We need the joint between a drone's belly plate and its landing leg, 80 a year. The leg is a carbon tube of 16 mm that leans outward by 16 degrees; its top end stops 15.8 mm short of the plate, measured along the leg's axis, and 18 mm below that end a 3.2 mm hole crosses it fore and aft. The plate is level and has four 3.2 mm holes on a 12 mm square round the point where the leg's axis meets it. A hard landing pushes up with 80 N at the foot, 278 mm down the leg from the plate, and the joint is often wet.

The foot is 278 × sin 16° = 77 mm out from the plate's screws, so a landing puts 80 × 77 = 6,100 N mm on them. Over their 12 mm pitch, two screws pull with about 255 N each, which M3 threads 7 mm deep in aluminium hold easily.

The body is turned from 6061-T6, since the bore and the outside are round; the top is then faced at 16 degrees and tapped square to that face. The bore is 16.1 mm and 32 mm deep, two tube diameters, so that the tube's wall takes the bending and the cross bolt only keeps it in. A 22 mm outside leaves 3 mm of wall, and the head grows to 26 mm to leave 3 mm round the screws at the top face. Two flats, 20 mm apart, seat the cross bolt's head and nut. It is anodised.

The model, in build123d:

```python
"""Leg socket. Its mouth is at z = 0; the slanted top lies on the lower plate."""

import math
from build123d import *

PITCH = {3: 0.5, 4: 0.7, 5: 0.8, 6: 1.0}
M3_CLEAR = 3.2
M3_THREAD, M3_DRILL = 7, 9  # depths of a blind M3 hole
LEAD_IN = 0.4
ARM_Z = 289
CLAMP_H = 10
LOWER_T = 2
LOWER_TOP = ARM_Z - CLAMP_H
LOWER_Z = LOWER_TOP - LOWER_T
SKID_Z = 10
LEG_SPLAY = 16
LEG_FOOT, LEG_LENGTH = 7, 255
SOCKET_D, SOCKET_HEAD_D, SOCKET_BORE_D, SOCKET_DEPTH, SOCKET_SQUARE = 22, 26, 16.1, 32, 12
SOCKET_BOLT_Z, SOCKET_AF, SOCKET_FLAT = 14, 20, 10
SOCKET_DRILL, DRILL_POINT = 14, 140
LEG_REACH = (LOWER_Z - SKID_Z) / math.cos(math.radians(LEG_SPLAY))
SOCKET_MOUTH = LEG_FOOT + LEG_LENGTH - SOCKET_DEPTH
SOCKET_H = LEG_REACH - SOCKET_MOUTH
SIDES = (1, -1)


def core(d):
    return d - PITCH[d]


def half_section(points):
    """The half section of a round piece, from its (r, z) corners."""
    with BuildSketch(Plane.XZ) as section:
        Polygon(*points, align=None)
    return section.sketch


r, head, bore = SOCKET_D / 2, SOCKET_HEAD_D / 2, SOCKET_BORE_D / 2
top, point = Plane.XY.offset(SOCKET_H).rotated((0, LEG_SPLAY, 0)), SOCKET_DRILL / 2 / math.tan(math.radians(DRILL_POINT / 2))
with BuildPart() as piece:
    revolve(half_section([(bore + LEAD_IN, 0), (r - LEAD_IN, 0), (r, LEAD_IN), (r, SOCKET_DEPTH - 2), (head, SOCKET_DEPTH), (head, SOCKET_H + 5), (0, SOCKET_H + 5),
                          (0, SOCKET_DEPTH + point), (SOCKET_DRILL / 2, SOCKET_DEPTH), (bore, SOCKET_DEPTH), (bore, LEAD_IN)]), Axis.Z)
    split(bisect_by=top, keep=Keep.BOTTOM)
    with Locations(top), GridLocations(SOCKET_SQUARE, SOCKET_SQUARE, 2, 2):
        Hole(1.5, M3_THREAD)
        Hole(core(3) / 2, M3_DRILL)
    with Locations(*[(0, side * SOCKET_AF, SOCKET_BOLT_Z) for side in SIDES]):
        Box(SOCKET_D, SOCKET_AF, SOCKET_FLAT, mode=Mode.SUBTRACT)
    with Locations(Plane.XZ.shift_origin((0, 0, SOCKET_BOLT_Z))):
        Hole(M3_CLEAR / 2)

result = piece.part
```
